A small pulley is wanted for the motor of a laboratory shaker.
- The motor runs at 1500 rpm and gives 0.25 N m. The driven pulley must reach 300 rpm with some margin; its belt runs on a 154 mm circle, measured at the belt's centre.
- The belt is round polyurethane, 4 mm thick, tensioned to 30 N in each strand. Its centre runs 13 mm above the motor's face.
- The shaft is 8 mm across and ends 30 mm above that face. A flat 0.5 mm deep covers its last 15 mm.
- Screw heads on the motor's face stand 5.2 mm high, and a moving plate passes 36 mm above the face.
- Speeds change often and the whole machine vibrates.
- 800 a year.

A margin of about 10% on 300 rpm calls for a ratio near 4.5. I make the groove 30 mm across its root, so the belt's centre runs on 34 mm: 154/34 = 4.5, or 331 rpm at the motor's rated speed.

The part is turned from 6061 aluminium bar, with groove and reamed bore cut in one chucking so that they run true. The groove is round-bottomed, 5 mm wide for the 4 mm belt and 3 mm deep, in a rim 36 mm across and 14 mm wide. The rim starts 6 mm above the motor's face, just over the screw heads, and puts the belt at 13 mm.

A hub 22 mm across and 10 mm long stands on the outer side, where the shaft has its flat, and ends level with the shaft. An M4 set screw through it meets the flat 25 mm above the motor; a locking patch on its thread keeps it from shaking loose. At the flat, 3.5 mm from the axis, it holds 0.25/0.0035, about 71 N. The hub leaves 7 mm of wall for its thread.

The part in FreeCAD (millimetres):

```python
"""Motor pulley, hub upward. Z = 0 is the rim's lower face, 6 mm above the motor's face."""

import FreeCAD as App
import Part
from FreeCAD import Vector

PINION_D = 30
PULLEY_H = 14
RIM = 3
GROOVE_W = 5
PINION_HUB = 22
PINION_HUB_H = 10
MOTOR_SHAFT = 8
RIGHT = Vector(1, 0, 0)
SET_SCREW = Vector(0, 0, PULLEY_H + PINION_HUB_H / 2)


def rod(d, low, high):
    return Part.makeCylinder(d / 2, high - low, Vector(0, 0, low))


def sheave(d):
    """A disc with a round-bottomed groove for the belt, d across its root."""
    root = d / 2
    rim = root + RIM
    middle = PULLEY_H / 2
    r = GROOVE_W / 2
    groove_low = Vector(root + r, 0, middle - r)
    groove_high = Vector(root + r, 0, middle + r)

    lower = Part.makePolygon([
        Vector(0, 0, 0),
        Vector(rim, 0, 0),
        Vector(rim, 0, middle - r),
        groove_low,
    ])
    groove = Part.Arc(groove_low, Vector(root, 0, middle), groove_high).toShape()
    upper = Part.makePolygon([
        groove_high,
        Vector(rim, 0, middle + r),
        Vector(rim, 0, PULLEY_H),
        Vector(0, 0, PULLEY_H),
        Vector(0, 0, 0),
    ])
    section = Part.Face(Part.Wire(lower.Edges + [groove] + upper.Edges))
    return section.revolve(Vector(0, 0, 0), Vector(0, 0, 1), 360)


top = PULLEY_H + PINION_HUB_H
pulley = sheave(PINION_D).fuse(rod(PINION_HUB, PULLEY_H, top)).removeSplitter()
pulley = pulley.cut(rod(MOTOR_SHAFT, -1, top + 1))
pulley = pulley.cut(Part.makeCylinder(4 / 2, PINION_HUB, SET_SCREW, RIGHT))

result = pulley
Part.show(result)
```
